Three arm cables lie one on top of another as an upright band, coiled flat round the turret's axis on a 1.5 mm aluminium pan. Your part holds the coil's outer end still while the turret swings 170° each way. From the bottom up the cables are 7.5, 6.5 and 4 mm in diameter, 18 mm in all. At the clamp the band runs straight, 84 mm from the axis. With the turret straight ahead, the next turn of the coil lies about 12 mm further in, and it moves, also outward as the coil unwinds. The pan has two 3.4 mm holes, 12 mm apart along the band and 9 mm outside its centre line; it can be reached from below before it is fitted. The cable jackets must not be cut or crushed. The place is dry, inside the hull. 60 a year.

A block with a groove open at the bottom goes over the band and pinches it against the pan. The groove is 8 mm wide for the 7.5 mm cable and 17.8 mm high for an 18 mm stack, so tightening squeezes the stack by 0.2 mm and no more. The block then sits on the pan, and a heavy hand can't crush the jackets. A fixed groove would do that only for a stack of just 18 mm: cable diameters vary by a few tenths, and a stack 0.2 mm thinner would lie loose. So I measure the stack on each batch of cable and enter it in the model, which draws the groove 0.2 mm lower. Each block is fitted only to the batch it is milled for.

Both screws go on the outer side, in a foot 10 mm thick, because the coil's next turn moves on the inner side. There the wall is only 3 mm. With the turret ahead, the next turn clears it by about 1 mm, and as the coil unwinds it rubs on it. Left square, the upright edges of this wall and the mouths of the groove could cut a jacket, so the edges of both ends are rounded to 1 mm, save those that sit on the pan. The foot is tapped M3, 12 mm deep, from below, so no loose nuts lie near the cables.

I mill it from acetal plate: it is smooth against the jackets, holds an M3 thread well enough for this load, and needs no tool at 60 a year. The upper outer edges are rounded to 3 mm.

The model, in build123d:

```python
"""Coil clamp."""

import math
from build123d import *

COIL_H = 18
STACK_H, PINCH = 18, 0.2  # the stack as measured on each batch of cable, and how much lower the groove is
COIL_CLAMP_SCREWS = [(-6, -9), (6, -9)]
PITCH = {2: 0.4, 3: 0.5, 4: 0.7, 5: 0.8, 6: 1, 8: 1.25, 12: 1.5, 16: 2}
AXES = {"X": Vector(1, 0, 0), "Y": Vector(0, 1, 0), "Z": Vector(0, 0, 1)}
CUT = Mode.SUBTRACT
CENTRE = [(0, 0)]
DOWN = (Align.CENTER, Align.CENTER, Align.MAX)


def rect(x0, x1, y0, y1, r=0):
    return [(x0, y0, r), (x1, y0, r), (x1, y1, r), (x0, y1, r)]


def direction(way):
    return AXES[way[1]] * (1 if way[0] == "+" else -1)


def spots(way, level, points=CENTRE):
    """Places on a face that looks along way; points are in the two other axes."""
    k = "XYZ".index(way[1])
    return [Plane((*p[:k], level, *p[k:2]), x_dir=AXES["Y" if k == 0 else "X"], z_dir=direction(way)).location for p in points]


def work_plane(axis, level):
    return {"X": Plane.YZ.offset(level), "Y": Plane.XZ.offset(-level), "Z": Plane.XY.offset(level)}[axis]


def outline(corners, plane=Plane.XY, bevel=False):
    """A sketch through corners (x, y) or (x, y, radius); with bevel the third number is a chamfer."""
    points, runs = [Vector(*c[:2]) for c in corners], []
    for k, corner in enumerate(corners):
        here, size = points[k], corner[2] if len(corner) > 2 else 0
        back, on = (points[k - 1] - here).normalized(), (points[(k + 1) % len(points)] - here).normalized()
        half = math.radians(back.get_angle(on)) / 2
        leg = size if bevel or not size else size / math.tan(half)
        crown = here + (back + on).normalized() * (size / math.sin(half) - size) if size and not bevel else None
        runs.append((here + back * leg, crown, here + on * leg))
    with BuildSketch(plane) as sketch:
        with BuildLine():
            for k, (start, crown, end) in enumerate(runs):
                if (runs[k - 1][2] - start).length > 1e-6:
                    Line(runs[k - 1][2], start)
                if crown is not None:
                    ThreePointArc(start, crown, end)
                elif (end - start).length > 1e-6:
                    Line(start, end)
        make_face()
    return sketch.sketch


def pad(corners, lo, hi, axis="Z", mode=Mode.ADD):
    extrude(outline(corners, work_plane(axis, lo)), amount=hi - lo, dir=AXES[axis], mode=mode)


def drilled(places, d, depth, lead_in=0):
    with Locations(*places):
        Cylinder(d / 2, depth, align=DOWN, mode=CUT)
        if lead_in:
            Cone(d / 2, d / 2 + lead_in, lead_in, align=DOWN, mode=CUT)


def tapped(places, m, depth):
    """A blind thread, with its tap drill two pitches deeper."""
    drilled(places, m, depth)
    drilled(places, m - PITCH[m], depth + 2 * PITCH[m])


with BuildPart() as p:
    pad([(-14, 0), (7, 0), (7, COIL_H + 4, 3), (-14, COIL_H + 4, 3)], -10, 10, "X")
    pad(rect(-4, 4, -8, STACK_H - PINCH, 4), -10, 10, "X", CUT)
    fillet([e for e in p.edges() if abs(e.center().X) > 9.9 and e.center().Z > 0.1], 1)  # both ends, where jackets rub
    tapped(spots("-Z", 0, COIL_CLAMP_SCREWS), 3, 12)

result = p.part
```
